Please design the nut that pulls a regulator's inlet stem onto a CO2 cylinder valve. The grower tightens it with an ordinary spanner, in damp rooms, each time a cylinder is changed.

Take the back face of the stem's collar as datum, positive toward the cylinder. The shank behind it is 16 mm in diameter. The collar is 19 mm in diameter and 6 mm long. A washer, 18 mm across and 2 mm thick, lies against it, so the valve's sealing face is at 8 mm. The valve has a male W21.8 x 1/14 thread to DIN 477 No. 6.

The nut must turn freely on the stem and stay captive behind the collar. At 200 bar the gas pushes with up to 5.1 kN over the washer, besides the tightening load. Volume is 20,000 a year.

Hexagon bar gives the spanner flats for nothing, so the nut is turned from 30 mm C360 brass, 22 mm long.

A 16.5 mm hole runs free on the shank and leaves a floor for the 19 mm collar to bear on. That ring has 70 mm², so 5.1 kN presses it with 73 MPa. The floor is 4 mm thick; round the collar's edge it shears at 5,100 / (π × 19 × 4) = 21 MPa.

Above the floor the bore is 20 mm, the thread's core size, and clears the collar. The thread takes the outer 15 mm. The 3 mm left plain beneath it gives the threading tool room to stop. At the flats, 4.1 mm of wall remains outside the thread. The mouth is chamfered to start on the valve.

The model, in CadQuery:

```python
"""Union nut. z runs toward the cylinder from the nut's back face; the brief's datum, the back face of the collar, lies at z = 4."""

from math import cos, radians, tan
import cadquery as cq

W21 = 21.8
W21_DRILL = 20
EDGE = 0.3
NUT_AF, NUT_L, NUT_WALL, NUT_HOLE, NUT_THREAD = 30, 22, 4, 16.5, 15


def hexagon(af, z0, z1):
    """Hexagon bar with its corners turned off at 30 degrees."""
    corner, flat = af / cos(radians(30)), 0.97 * af
    drop = (corner + 1 - flat) / 2 * tan(radians(30))
    bar = cq.Workplane("XY", origin=(0, 0, z0)).polygon(6, corner).extrude(z1 - z0)
    return bar.intersect(
        spun((0, z0), (flat, z0), (corner + 1, z0 + drop), (corner + 1, z1 - drop), (flat, z1), (0, z1))
    )


def spun(*corners):
    """A solid of revolution through (diameter, z)."""
    return (
        cq.Workplane("XZ")
        .polyline([(d / 2, z) for d, z in corners])
        .close()
        .revolve(360, (0, 0), (0, 1))
    )


result = (
    hexagon(NUT_AF, 0, NUT_L)
    .faces(">Z").workplane().hole(NUT_HOLE)
    .faces(">Z").workplane().hole(W21_DRILL, NUT_L - NUT_WALL)
    .faces(">Z").workplane().hole(W21, NUT_THREAD)
    .faces(">Z").edges(cq.selectors.RadiusNthSelector(0)).chamfer(EDGE)
)
```
